Steel channels clamp the two yokes of a transformer core from both sides. The core may touch earthed metal at one point only, so something must insulate each channel from its yoke. There are four such places in a transformer, and one design should serve them all: 1200 a year.

Take the middle of the yoke as datum. The core reaches 421 mm to either side. The channels have flat backs 120 mm high; the lower pair is 960 mm long, the upper pair 1220 mm. M12 rods cross at ±450 mm on the centre line and squeeze the stack. In one of the four places a copper earthing strap, 20 mm high and 3 mm thick, must reach the yoke through your part. It lies on the centre line from 250 to 415 mm.

The voltage is small, 8.25 V a turn. The part is oven-dried, then lives in mineral oil of up to 100 °C.

With only a few volts to hold off, the pad's real work is to bear the clamping and survive hot oil. Pressboard does both, and it can be dried together with the windings. A steel-rule die cuts outline, holes and window from 3 mm sheet in one stroke, which suits 1200 flat pieces a year.

- **960 × 120 mm.** This covers the whole back of a lower channel. The upper ones are longer, but beyond 421 mm no core stands opposite them, so the same pad serves.
- **3 mm thick.** That equals the earthing strap, so channel, strap and yoke meet without a step.
- **Window of 170 × 22 mm.** As cut, it clears the strap by 1 mm, but by 4 mm at the outer end, which drying draws 2.1 mm inward. With 1 mm there too, the pressboard would end about 1 mm into the strap. In the other three places it stays empty, and 3 mm of oil insulates there.
- **Two slots of 20 × 12.5 mm at ±450 mm.** The M12 rods pass through them and hold the pad at its height. In the oven pressboard shrinks by about 0.5% along the sheet, which draws each slot 2.3 mm inward. A round 12.5 mm hole has only 0.25 mm of play; the slots have 4 mm, and 1.7 mm of it is left after drying. Slots don't place the pad lengthwise, so the fitter centres it to within 1 mm before the channels squeeze it: 59 mm stands out past the core at either end.

The model, in OpenSCAD:

```openscad
// Clamp pad. x and z run from the yoke's middle; y = 0 is the face against the channel.

$fn = 96;

SIDES = [-1, 1];

CLAMP_H = 120;
CLAMP_PAD_T = 3;
LOWER_CLAMP_L = 960;
YOKE_ROD_X = 450;
ROD_SLOT_L = 20;  // drying draws the slots 2.3 inward
ROD_SLOT_H = 12.5;
STRAP_X = [250, 415];
STRAP_W = 20;

module oblong(us, vs, radius) {
    offset(r = radius)
        offset(delta = -radius)
            translate([us[0], vs[0]])
                square([us[1] - us[0], vs[1] - vs[0]]);
}

rotate([90, 0, 0])
    linear_extrude(CLAMP_PAD_T)
        difference() {
            square([LOWER_CLAMP_L, CLAMP_H], center = true);
            for (s = SIDES)
                hull()
                    for (i = SIDES)
                        translate([s * YOKE_ROD_X + i * (ROD_SLOT_L - ROD_SLOT_H) / 2, 0])
                            circle(d = ROD_SLOT_H);
            oblong([STRAP_X[0] - 1, STRAP_X[1] + 4], [-STRAP_W / 2 - 1, STRAP_W / 2 + 1], 2);  // the outer end shrinks toward the strap
        }
```
